This hollow shaft takes the wrist-roll drive through a robot's forearm, and two more shafts run inside it. Peak torque is 24 N m, speed up to 1,960 rpm, in grease. 400 a year.

Positions in mm from the shoulder that ends the driven hub's bore in front:
- 0 to 29: reducer's input hub, 40 bore, one keyway 5 wide, 2.8 deep; it slides on at assembly
- 38 to 46 and 507 to 515: lip seals for 45 mm
- 519 to 526: ball bearing, 40 bore
- 526 to 532: loose spacer
- 532 to 546: gear wheel, 40 bore, same keyway, to be held endwise
- inside, 527 to 531 and 531 to 551: a seal and a needle cup, both 32 outside, pressed in

The next shaft inside is 28 mm across, and 25 mm within that seal and needle cup. Fixed bores of 48 mm surround the body beside the seals.

The seals ask for 45 mm and the inner shaft for a bore over 28, so the body is a 45 x 30 tube. It runs 1 mm clear inside and 1.5 mm outside. I turn it from 42CrMo4 and grind the seal lands. At 1,960 rpm the lips rub at 4.6 m/s, which asks for about 55 HRC, and this steel has only about 30 when quenched and tempered. So I have both lands induction-hardened to 55 HRC before they are ground.

The ends step down to 40 mm. The rear step stops the bearing, and a circlip groove behind the wheel holds the stack. The front is 39.98 mm, so that the hub slides on.

Chamfers of only 0.5 mm would leave the 45 mm body 44 mm across at the edge, which can cut or fold the seal lips as they pass. So both ends have a smooth lead-in from 42 to 45 mm over a length of 3 mm; that still leaves the bearing a step 1 mm high. The front key goes in once its seal is on, as its square end would cut the lip. So the reducer must be fitted after the shaft and this key, not before, or its hub would cover the keyway.

The rear bore opens to 31.98 mm to grip the needle cup, which leaves a wall of 4 mm. A standard key for 40 mm would need a slot 5 mm deep and break through. The small 5 mm keys go in 2.5 mm and leave 1.5. Each bears 24,000 / 20 = 1,200 N on 12 x 2.5 mm, or 40 MPa. Even if the whole wall were 1.5 mm, the torque would cause only 9 MPa of shear.

The model, in build123d:

```python
"""Outer shaft, along z from front to rear. Stations are values of z: the brief's positions plus 226, so the shaft runs from position 1 to 552."""

import math
from typing import NamedTuple
from build123d import *

X = Vector(1, 0, 0)
Z = Vector(0, 0, 1)
STOCK = 3  # machining stock on castings
ROUGH_EDGE = 1
TAPER, RUN_OUT = 1 / 10, 3.5  # for the Taper class, which this shaft doesn't use


def oblong(length, width, radius=0, u=0, v=0):
    return [(u + a * length / 2, v + b * width / 2, radius)[: 3 if radius else 2] for a, b in ((-1, -1), (1, -1), (1, 1), (-1, 1))]


class Holes(NamedTuple):
    """Drilled from each spot downward. end: "point", "flat", "through", or "mouth" for the countersink alone; over: metal above the spot that the drill takes too."""

    spots: list
    d: float
    depth: float
    end: str = "through"
    over: float = 0
    tap: float = 0
    thread: float = 0
    reamed: bool = False


class Seat(NamedTuple):
    """A milled round recess, or with no depth a faced circle. lead: chamfer at its mouth; cored: cast with stock in it."""

    spot: Plane
    d: float
    depth: float = 0
    lead: float = 0
    cored: bool = False
    over: float = STOCK + 1


class Pad(NamedTuple):
    """A raised face, milled flat."""

    spot: Plane
    length: float
    width: float
    over: float = STOCK + 1


class Back(NamedTuple):
    """The back of a flange, where its screws bear, faced from the bore outward. The spot lies on it and looks toward the joint face."""

    spot: Plane
    d: float
    bore: float


class Rim(NamedTuple):
    """The broken edge round a face: a diameter, or rounded corners. The spot lies on the face and looks toward the cutter's spindle; under: the face looks away from it."""

    spot: Plane
    d: float = 0
    corners: list = ()
    under: bool = False
    size: float = ROUGH_EDGE


class Slot(NamedTuple):
    """A round-ended pocket along the spot's x: a keyway or a gear room."""

    spot: Plane
    length: float
    width: float
    depth: float


class Pocket(NamedTuple):
    """A shallow recess inside rounded corners."""

    spot: Plane
    corners: list
    depth: float


class Taper(NamedTuple):
    """A 1:10 socket, d across at its mouth, with a drilled run-out."""

    spot: Plane
    d: float
    depth: float

    def drilled(self):
        return Holes([self.spot], self.d - TAPER * self.depth, self.depth + RUN_OUT, "point")


class Turned(NamedTuple):
    """A lathe piece along z from start: steps (diameter, to z) outside and inside, and circlip grooves (diameter, from z, to z)."""

    start: float
    outside: list
    inside: list = ()
    grooves: list = ()
    inner_grooves: list = ()
    chamfer: float = 0.5
    cones: tuple = ()  # the steps that end at these z slope from the diameter before
    cove: tuple = ()  # a round groove: diameter at its root, z, radius


KEYS = {12: (4, 2.5, 1.8), 25: (5, 3, 2.3), 40: (5, 2.5, 2.8)}  # shaft: DIN 6885 width, depth in shaft, in hub; the tubes take smaller keys than solid shafts
KEY_L, KEY_SIDES = 12, {12: (1, -1), 25: (1,), 40: (1,)}  # square-ended; in pairs on 12 mm shafts, single on this one
CIRCLIPS = {12: (11.5, 1, 1.8, 3.3), 25: (23.9, 1.2, 3, 4.4), 40: (37.5, 1.75, 4.4, 6)}  # DIN 471 groove, thickness, width, lug
BORE_CLIPS = {47: (48.2, 1.5, 2.3), 52: (53.5, 1.5, 2.3)}  # snap rings SB, which have no lugs: groove, thickness, width


def groove(d, at, way=1):
    """The circlip groove beside a hub's face."""
    across, thick = (CIRCLIPS | BORE_CLIPS)[d][:2]
    return across, *sorted((at, at + way * (thick + 0.1)))


WHEEL_AT, WHEEL_W = {"A4": 758, "A5": 781, "A6": 800.1}, 14  # stations
OUTER_SEAT = 753
# The seal lands, at 264 to 272 and 733 to 741, are induction-hardened to 55 HRC and then ground
OUTER_SHAFT = Turned(227, [(39.98, 256), (45, 745), (40, 778)], [(30, OUTER_SEAT), (31.98, 778)], [groove(40, WHEEL_AT["A4"] + WHEEL_W)])
# Lead-ins for the seal lips, 42 to 45 across over 3: corners (radius, z) of what is cut from each end of the body; the slope runs on into the air
LEAD_INS = [[(21, end), (24, end + run), (24, end)] for end, run in ((256, 6), (745, -6))]
SHAFT_KEYS = {"A4": (40, 240, 765), "A5": (25, 42, 788), "A6": (12, 21, 807)}  # diameter, stations


def outline(points, plane=Plane.XY):
    """A sketch through corners (u, v), or (u, v, radius) where they are rounded."""
    with BuildSketch(plane) as sketch:
        with BuildLine():
            Polyline(*(p[:2] for p in points), close=True)
        make_face()
        for u, v, radius in (p for p in points if len(p) == 3):
            fillet(sketch.vertices().sort_by_distance((u, v, 0))[0], radius)
    return sketch.sketch


def prism(plane, points, height, edge=0):
    solid = extrude(outline(points, plane), height, dir=plane.z_dir, mode=Mode.PRIVATE).solid()
    return solid.fillet(edge, [e for f in solid.faces().filter_by(plane) for e in f.edges()]) if edge else solid


def slab(plane, points, height, mode=Mode.ADD, edge=0):
    add(prism(plane, points, height, edge), mode=mode)


def spun(plane, points, mode=Mode.ADD):
    """Revolves corners (radius, height) about the plane's normal."""
    revolve(outline(points, Plane(plane.origin, x_dir=plane.x_dir, z_dir=-plane.y_dir)), Axis(plane.origin, plane.z_dir), mode=mode)


def rod(plane, d, low, high):
    return Solid.make_cylinder(d / 2, high - low, plane.offset(low))


def tube(d, bore, low, high, mode=Mode.ADD):
    spun(Plane.XY, [(bore / 2, low), (d / 2, low), (d / 2, high), (bore / 2, high)], mode)


def cut(*solids):
    add(list(solids), mode=Mode.SUBTRACT)


def removed(feature):
    """The solids that a machined feature takes away."""
    with BuildPart() as room:
        if isinstance(feature, Holes) and feature.end == "mouth":
            r = feature.d / 2 + feature.depth
            spun(Plane.XY, [(0, 0), (r, 0), (r - 2 * feature.depth, -2 * feature.depth), (0, -2 * feature.depth)])
        elif isinstance(feature, Holes):
            r, depth = feature.d / 2, feature.depth
            top = [(0, feature.over), (max(r, feature.tap / 2), feature.over)]
            thread = [(feature.tap / 2, -feature.thread), (r, -feature.thread)] if feature.tap else []
            foot = [(r, -depth), (0, -depth - (r * math.tan(math.radians(20)) if feature.end == "point" else 0))]
            spun(Plane.XY, top + (thread[:1] + foot[1:] if feature.tap and feature.thread == depth else thread + foot))
        elif isinstance(feature, Seat):
            r, lead = feature.d / 2, feature.lead
            mouth = [(r + lead, feature.over)] * bool(feature.over) + [(r + lead, 0), (r, -lead)] if lead else [(r, feature.over)]
            spun(Plane.XY, [(0, feature.over), *mouth, (r, -feature.depth), (0, -feature.depth)])
        elif isinstance(feature, Pad):
            slab(Plane.XY, oblong(feature.length, feature.width, 10), feature.over)
        elif isinstance(feature, Back):
            tube(feature.d + 2, feature.bore, -2 * STOCK, 0)
        elif isinstance(feature, Rim):
            inward = Z if feature.under else -Z
            with BuildSketch() as edge:
                Circle(feature.d / 2) if feature.d else add(outline(feature.corners))
            extrude(offset(edge.sketch, feature.size, mode=Mode.PRIVATE), feature.size, dir=inward)
            kept = extrude(edge.sketch, 2 * feature.size, dir=inward, mode=Mode.PRIVATE).solid()
            cut(kept.chamfer(feature.size, None, kept.faces().sort_by(Axis((0, 0, 0), inward))[0].edges()))
        elif isinstance(feature, Pocket):
            slab(Plane.XY.offset(-feature.depth), feature.corners, feature.depth)
        elif isinstance(feature, Taper):
            r, depth = feature.drilled().d / 2, feature.drilled().depth
            spun(Plane.XY, [(0, 0), (feature.d / 2, 0), (r, -feature.depth), (r, -depth), (0, -depth - r * math.tan(math.radians(20)))])
        else:
            with BuildSketch():
                SlotOverall(feature.length, feature.width)
            extrude(amount=-feature.depth)
    return [room.part.solid().moved(s.location) for s in (feature.spots if isinstance(feature, Holes) else [feature.spot])]


def machine(features):
    cut(*(solid for feature in features for solid in removed(feature)))


def contour(piece, inside=False):
    """The corners (radius, z) of a lathe piece's outside or bore, with a chamfer on every edge."""
    steps, sign, c = (piece.inside, -1, piece.chamfer) if inside else (piece.outside, 1, piece.chamfer)
    points, z = [], piece.start
    for k, (d, to) in enumerate(steps):
        r, slope = d / 2, (d - steps[k - 1][0]) / 2 / (to - z) * (to in piece.cones)
        low, high = (min(c, sign * (d - steps[n][0]) / 4) * (steps[max(k, n)][1] not in piece.cones) if 0 <= n < len(steps) else c for n in (k - 1, k + 1))
        points += [] if slope else [(r - sign * low, z), (r, z + low)] if low > 0 else [(r, z)]
        points += [(r - slope * high, to - high), (r - sign * high, to)] if high > 0 else [(r, to)]
        z = to
    return list(dict.fromkeys(points)) or [(0, piece.start), (0, piece.outside[-1][1])]


def turn(piece):
    spun(Plane.XY, contour(piece) + contour(piece, True)[::-1])
    for d, low, high in piece.grooves:
        tube(2 * d, d, low, high, Mode.SUBTRACT)
    for d, low, high in piece.inner_grooves:
        cut(rod(Plane.XY, d, low, high))
    if piece.cove:
        d, z, radius = piece.cove
        cut(Solid.make_torus(d / 2 + radius, radius, Plane.XY.offset(z)))


def keyways(d, *at):
    width, depth, _ = KEYS[d]
    return [Slot(Plane((side * d / 2, 0, z), x_dir=Z, z_dir=X * side), KEY_L + width, width, depth) for z in at for side in KEY_SIDES[d]]


piece = OUTER_SHAFT
cuts = keyways(*SHAFT_KEYS["A4"])

with BuildPart() as part:
    turn(piece)
    for corners in LEAD_INS:
        spun(Plane.XY, corners, Mode.SUBTRACT)
    if cuts:
        machine(cuts)

result = part.part
```
